Warm air leaves a robot's elbow through an opening in its side cover, with moving drive parts behind. The opening needs a guard.

- Opening: 24 mm wide and 78 mm high, with 11 mm corner radii, in a flat wall 3 mm thick.
- The guard sits on the wall's inner face, and nothing may stand out beyond the cover.
- A fingertip, taken as 12 mm across, must not get through.
- There is no load beyond a push with a finger.
- It is seen from outside as a dark area in a white cover, and gets wiped.
- 120 pieces a year.

A flat plate behind the opening does the job. I make it 32 × 86 mm, which gives a 4 mm border all round for adhesive and hides the edge from outside.

Eight slots, each 22 × 5 mm, let the air out. At 5 mm they stop a 12 mm fingertip with a wide margin. They are spaced at 8 mm, so the bars between them are 3 mm wide. Together the slots give about 840 mm² of open area.

The plate is 2 mm thick and printed in PA12, which needs no tool for 120 pieces a year. The slots have round ends and the plate has 14 mm corners. It is filled and painted black so that it wipes clean and reads as a shadow in the white cover.

The part in CadQuery (millimetres):

```python
"""Vent grille. It keeps fingers out of the elbow."""

import cadquery as cq

WALL = 3  # covers
SEAM = 0.5  # each half stops this far from the parting
SWEPT_FLAT = 91  # depth of the flat sides of dome and elbow cover, which the upper arm sweeps past
FLAT_OUTSIDE = SEAM + SWEPT_FLAT
FLAT_INSIDE = FLAT_OUTSIDE - WALL

BOND = 0.04
ELBOW_VENT = (82, 106, -30, 48)
PRINTED_WALL = 2

x0, x1, z0, z1 = ELBOW_VENT
grille = (
    cq.Workplane("XZ", origin=((x0 + x1) / 2, BOND - FLAT_INSIDE, (z0 + z1) / 2))
    .rect(x1 - x0 + 8, z1 - z0 + 8)
    .extrude(-PRINTED_WALL)
    .edges("|Y")
    .fillet(14)
    .rarray(1, 8, 1, 8)
    .slot2D(x1 - x0 - 2, 5)
    .cutBlind(-PRINTED_WALL)
)

result = grille
```
